This shell covers the middle of a camera drone's round body. Datum: the body's axis, heights z from the tail pads, angles from the top line.

- Skin radius 70 mm from z 311 to 380, falling to 60.3 at z 582.
- Lap rings lie 2.2 mm under the skin, up to z 321 and from z 571.5. Their M2.5 threads: z 316.5 at 0, ±35 and ±150°; z 576 at ±41, ±69 and ±145°. Two more at z 352, ±41°.
- Fixed on from outside by M2.5 screws: landing pods at ±141°, z 484, 513 and 540, each pressed inward by 200 N; fins at ±86°, z 515; fairings at ±70°, z 345.
- Each fin's 6 mm tongue enters at ±59°, z 474 to 488, slides 11 mm aft and takes a screw at z 467.
- A 1/4-36 aerial jack at 0°, z 495.
- Two more aerials lead in at 0°: a whip's 1.13 mm coax at z 488, and a dipole's 1.8 mm coax, with its U.FL plug, at z 503.
- Speed controllers need belly-side air, a barometer outside pressure.
- 100 a year.

The shell has to be light, yet take screws and landing loads at many places. I sinter it in PA12, because bosses, ribs and slots then come with the skin and no tool is needed for 100 a year.

The wall is 1.1 mm. It grows to 2 mm over the 11 mm laps, so that a screw's 0.6 mm spot face still leaves 1.4 mm under the head. Round pads give the same 2 mm at the single screws.

Pods, fins and fairings screw into heat-set inserts in bosses inside the skin. The pods' push would dent a plain 1.1 mm wall, so two part-hoops, 1.6 mm thick and reaching 4.6 mm under the skin, run round the belly side at z 513 and 540, in line with two of each pod's three screws.

Eight 16 x 4 mm slots let air to the speed controllers. The barometer sits in the same open room, so it reads the pressure that these slots set, which shifts with the cooling air's flow: they open 485 mm², and the two 1.8 mm holes meant for it add only 5 mm². As drawn, then, the barometer doesn't get the outside pressure it needs. Each of its holes must have a spigot inside the skin, with a hose from there to a sealed cap over the barometer.

The model, in build123d:

```python
"""Forward shell.

The body's axis is z, with heights from the tail pads. Its top line lies at -y, and angles count from there toward +x.
"""

import functools
import math
from bisect import bisect
from build123d import *

LENGTH = 754
HULL = [(0, 45.5), (24, 54.5), (45, 60.3), (75, 64.5), (113, 67.2), (150, 69), (195, 70), (380, 70), (430, 69.4), (474, 68),
        (530, 64.8), (582, 60.3), (617, 54.8), (651, 47.8), (686, 39.4), (720, 29.9), (730, 26.4)]  # height, radius
HULL_TIP = [(737, 22.4, 54), (744, 16.7, 46), (750.5, 9.6, 34), (LENGTH, 0, 0)]  # height, radius, lean of the normal from z
MID_SEAM = 311
NOSE_SEAM = 582
SEAM_GAP = 0.3
WALL = 1.1
LAND = 2
LAP = 11
HOOP_T, HOOP_H = 1.6, 4.6  # ribs inside the skin where the landing loads enter
SPOT_D, SPOT_DEPTH = 5.2, 0.6  # spot face of an M2.5 button head
PANEL_X, HEM_Z, GROOVE, GROOVE_DEPTH = 61.5, 578.5, 0.6, 0.3  # panel lines: along the flanks, and across them under the nose's seam
CLEAR = {2: 2.4, 2.2: 2.6, 2.5: 2.9, 3: 3.4}  # clearance holes
INSERT = {2: (3, 3), 2.5: (3.5, 4), 3: (4, 4)}  # heat-set inserts: their maker's hole (d + 1), which the knurl melts into; length
JACK_Z = 495
JACK_D = 6.35
SCOOP = [(262, 8.2, 7), (245, 8, 7.5), (225, 6, 6.3), (208, 3.2, 4.2), (192, 2, 3.2)]  # height, half width, rise
LAMP_Z = 35
WHIP_RISE = 1.4
WHIP_ROOTS = [(JACK_Z - 11, -1), (SCOOP[-1][0] + 3, -1), (LAMP_Z + 10, 1)]  # height, and the way it points
OVAL_AT = (76, 397)
FORE_FIN_END = 474
TONGUE_W = 6
TONGUE_SLIDE = 11


def hull_r(z):
    """The hull's radius at a height, on a curve through HULL that never overshoots."""
    rates = [(b[1] - a[1]) / (b[0] - a[0]) for a, b in zip(HULL, HULL[1:])]
    slopes = [rates[0], *(2 * p * q / (p + q) if p * q > 0 else 0 for p, q in zip(rates, rates[1:])), 1.15 * rates[-1]]
    k = min(max(bisect([row[0] for row in HULL], z) - 1, 0), len(rates) - 1)
    (z0, a), (z1, b) = HULL[k], HULL[k + 1]
    t, h = (z - z0) / (z1 - z0), z1 - z0
    return (1 + 2 * t) * (1 - t) ** 2 * a + t * (1 - t) ** 2 * h * slopes[k] + t * t * (3 - 2 * t) * b + t * t * (t - 1) * h * slopes[k + 1]


def hull_slope(z):
    return 50 * (hull_r(z + 0.01) - hull_r(z - 0.01))


def polar(r, degrees):
    return r * math.cos(math.radians(degrees)), r * math.sin(math.radians(degrees))


def on_hull(angle, z):
    """A plane on the skin, its z outward and its y toward the nose."""
    c, s = polar(1, angle)
    return Plane((hull_r(z) * s, -hull_r(z) * c, z), (c, s, 0), (s, -c, -hull_slope(z)))


def round_hull(z, *angles):
    """Places at these angles, on the left and on the right."""
    return [on_hull(side * angle, z) for angle in angles for side in ((-1, 1) if angle else (1,))]


def within(frame, origin, z_dir=(0, 0, 1), x_dir=None):
    """A plane given in the coordinates of another."""
    way = lambda v: frame.x_dir * v[0] + frame.y_dir * v[1] + frame.z_dir * v[2]
    return Plane(frame.origin + way(tuple(origin)), way(tuple(x_dir or Plane((0, 0, 0), z_dir=z_dir).x_dir)), way(tuple(z_dir)))


def flat_on(frame, x, y, z=0):
    return within(frame, (x, y, z), (0, 0, 1), (1, 0, 0))


def left_of(v):
    return Vector(-v.X, v.Y, v.Z)


def pair(*planes):
    """Places of the right side, with their left twins first."""
    return [Plane(left_of(p.origin), left_of(p.x_dir), left_of(p.z_dir)) for p in planes] + list(planes)


def sunk(planes, depth):
    return [p.offset(-depth) for p in planes]


FORE_TOP_SCREWS = round_hull(NOSE_SEAM - 6, 41, 69, 145)
FORE_LOW_SCREWS = round_hull(MID_SEAM + 5.5, 0, 35, 150)
POST_ANGLE = 41
POST_Z = 352
POST_SCREWS = round_hull(POST_Z, POST_ANGLE)
JACK = on_hull(0, JACK_Z)
FORE_FIN_SCREWS = [on_hull(59, 467), on_hull(86, 515)]
FORE_POD_SCREWS = [on_hull(141, z) for z in (484, 513, 540)]
FAIRING_SCREWS = [on_hull(72, 246), on_hull(70, 345)]
UP = (Align.CENTER, Align.CENTER, Align.MIN)


def boss(planes, d, z0, z1, mode=Mode.ADD):
    """A cylinder from z0 to z1 along each plane's normal."""
    with Locations(*[p.offset(z0) for p in planes]):
        Cylinder(d / 2, z1 - z0, rotation=(0, 0, 37), align=UP, mode=mode)


def bore(planes, d, z0, z1):
    boss(planes, d, z0, z1, Mode.SUBTRACT)


def block(plane, xs, ys, zs):
    return Solid.make_box(xs[1] - xs[0], ys[1] - ys[0], zs[1] - zs[0], flat_on(plane, xs[0], ys[0], zs[0]))


def counterbore(planes, d, head, seat, depth, above=1):
    """Clearance holes for screws whose heads bear at this height."""
    tool = turned([(0, -depth), (CLEAR[d] / 2, -depth), (CLEAR[d] / 2, seat), (head / 2, seat), (head / 2, seat + above), (0, seat + above)])
    with Locations(*planes):
        add(tool, rotation=(0, 0, 37), mode=Mode.SUBTRACT)


def skin_holes(planes):
    counterbore(planes, 2.5, SPOT_D, -SPOT_DEPTH, LAND + 0.5, 1.5)


def insert_bosses(planes, top, size=2.5):
    """Bosses inside a curved wall, for inserts that begin at this depth."""
    d, length = INSERT[size]
    boss(planes, d + 3, -top - length - 0.8, -top - 0.6)
    bore(planes, d, -top - length - 1, -top + 0.4)


def turned(points, plane=Plane.XZ):
    """The solid that an outline of (radius, height) gives about the plane's y."""
    face = Face(Wire.make_polygon([plane.from_local_coords(p) for p in points]))
    return Solid.revolve(face, 360, Axis(plane.origin, plane.y_dir))


def hull_line(z0, z1, inset):
    """The hull's outline between two heights, so far under the skin: curves in the plane YZ."""
    end = min(z1, HULL[-1][0])
    heights = [z0, *(z for z, r in HULL if z0 + 2 < z < end - 2), end]
    knots = [(Vector(0, hull_r(z) - inset * math.hypot(1, hull_slope(z)), z), Vector(0, hull_slope(z), 1).normalized()) for z in heights]
    if z1 == LENGTH:
        knots += [(Vector(0, r - polar(inset, lean)[1], z - polar(inset, lean)[0]), Vector(0, *polar(1, 180 - lean)))
                  for z, r, lean in HULL_TIP]
    edges = []
    for (a, way_a), (b, way_b) in zip(knots, knots[1:]):
        third = (b - a).length / 3
        if abs(a.Y - b.Y) < 0.004 or inset >= LAND and z0 > MID_SEAM:
            edges.append(Edge.make_line(a, b))
        elif b.Y < 1e-6:
            edges.append(Edge.make_three_point_arc(a, Edge.make_tangent_arc(b, -way_b, a) @ 0.5, b))
        else:
            edges.append(Edge.make_bezier(a, a + way_a * third, b - way_b * third, b))
    return edges


def revolved(*runs):
    """The solid of revolution whose outline joins these runs of hull lines, and points of the axis, by straights."""
    edges, ends = [], []
    for run in runs:
        if isinstance(run, tuple):
            lines = hull_line(min(run[:2]), max(run[:2]), run[2])
            edges += lines
            ends.append((lines[0] @ 0, lines[-1] @ 1)[::1 if run[0] < run[1] else -1])
        else:
            ends.append((Vector(0, 0, run),) * 2)
    edges += [Edge.make_line(a[1], b[0]) for a, b in zip(ends, ends[1:] + ends[:1])]
    return Solid.revolve(Face(Wire(edges)), 360, Axis.Z)


@functools.cache
def hull(z0, z1, inset=0.0):
    """The solid hull between two heights, so far under the skin."""
    return revolved((z0, z1, inset), *([z1] if z1 < LENGTH else []), z0)


def sector(a0, a1, z0, z1):
    """A wedge of the hull's angles."""
    corners = [(0, 0, z0), *((*polar(100, a - 90), z0) for a in (a0, a1))]
    return Solid.extrude(Face(Wire.make_polygon(corners)), (0, 0, z1 - z0))


def hoop(z):
    return revolved((z - HOOP_T / 2, z + HOOP_T / 2, WALL / 2), (z + HOOP_T / 2, z - HOOP_T / 2, HOOP_H))


def arc_block(r, z0, z1, a0, a1, plane=Plane.XY):
    """The part of a cylinder between two angles."""
    return Solid.make_cylinder(r, z1 - z0, within(plane, (0, 0, z0), (0, 0, 1), (*polar(1, a0), 0)), a1 - a0)


def engrave(marks, z0, z1):
    """Shallow lines in the skin, where these solids cross it."""
    add([mark - hull(z0, z1, GROOVE_DEPTH) for mark in marks], mode=Mode.SUBTRACT)


def panel_lines(z0, z1):
    return [block(Plane.XY, (x - GROOVE / 4, x + GROOVE / 4), ys, (z0, z1)) for x in (-PANEL_X, PANEL_X) for ys in ((-45, -15), (15, 45))]


def whip_way(k):
    """The slot by which a whip's coax comes out through the skin."""
    z, way = WHIP_ROOTS[k]
    return block(on_hull(0, z), (-0.9, 0.9), sorted((0, -5 * way)), (-3, WHIP_RISE + 0.75))


def dipole_way():
    """The slot for the dipole's coax, with a wider part that lets its U.FL plug through."""
    return block(JACK, (-1.2, 1.2), (6, 13.5), (-3, 2.2)) + block(JACK, (-1.8, 1.8), (5.5, 10.5), (-3, 2.2))


low, high = MID_SEAM + SEAM_GAP / 2, NOSE_SEAM - SEAM_GAP / 2
with BuildPart() as shell:
    add(revolved((low, high, 0), (high, high - LAP, LAND), (high - LAP - 1, low + LAP + 1, WALL), (low + LAP, low, LAND)))
    oval = lambda p, a, b, reach: Solid.extrude(Face(Wire(Edge.make_ellipse(a, b, p.offset(-reach)))), p.z_dir * 2 * reach)
    ovals = [oval(p, 4, 5.5, 1) - oval(p, 3.3, 4.8, 2) for p in round_hull(OVAL_AT[1], OVAL_AT[0])]
    engrave(panel_lines(364, 462) + ovals, 360, 466)
    engrave([block(Plane.XY, (-GROOVE / 2, GROOVE / 2), (-75, -55), (low, MID_SEAM + 4))], low - 1, MID_SEAM + 5)
    engrave([sector(side * 74, side * 106, HEM_Z - GROOVE / 4, HEM_Z + GROOVE / 4) for side in (-1, 1)], HEM_Z - 2, HEM_Z + 2)
    add([hoop(p.origin.Z) & arc_block(HULL[6][1], low, high, 15, 165) for p in FORE_POD_SCREWS[1:]])
    bore(round_hull(OVAL_AT[1] - 8.5, OVAL_AT[0]), 1.8, -2, 1)  # static ports of the barometer
    boss(POST_SCREWS + pair(FORE_FIN_SCREWS[0]), 9, -LAND, -0.6)
    heel, half = FORE_FIN_END - FORE_FIN_SCREWS[0].origin.Z, TONGUE_W / 2 + 0.55  # slots for the fore fins' tongues
    slot = block(FORE_FIN_SCREWS[0], (-half, half), (heel + 0.1, heel + TONGUE_SLIDE + 3.5), (-3, 1))
    add([slot, slot.mirror(Plane.YZ)], mode=Mode.SUBTRACT)
    boss([JACK], 13, -LAND, -0.7)
    skin_holes(FORE_TOP_SCREWS + FORE_LOW_SCREWS + POST_SCREWS + pair(FORE_FIN_SCREWS[0]))
    insert_bosses(pair(FORE_FIN_SCREWS[1], *FORE_POD_SCREWS, FAIRING_SCREWS[1]), 0)
    bore([JACK], JACK_D + 0.25, -3, 1)
    add([dipole_way(), whip_way(0)], mode=Mode.SUBTRACT)
    with BuildSketch(*sunk(round_hull(412, 158, 173) + round_hull(436, 158, 173), 3)):  # cooling air for the speed controllers
        SlotOverall(16, 4, rotation=90)
    extrude(amount=5, mode=Mode.SUBTRACT)

result = shell.part
```
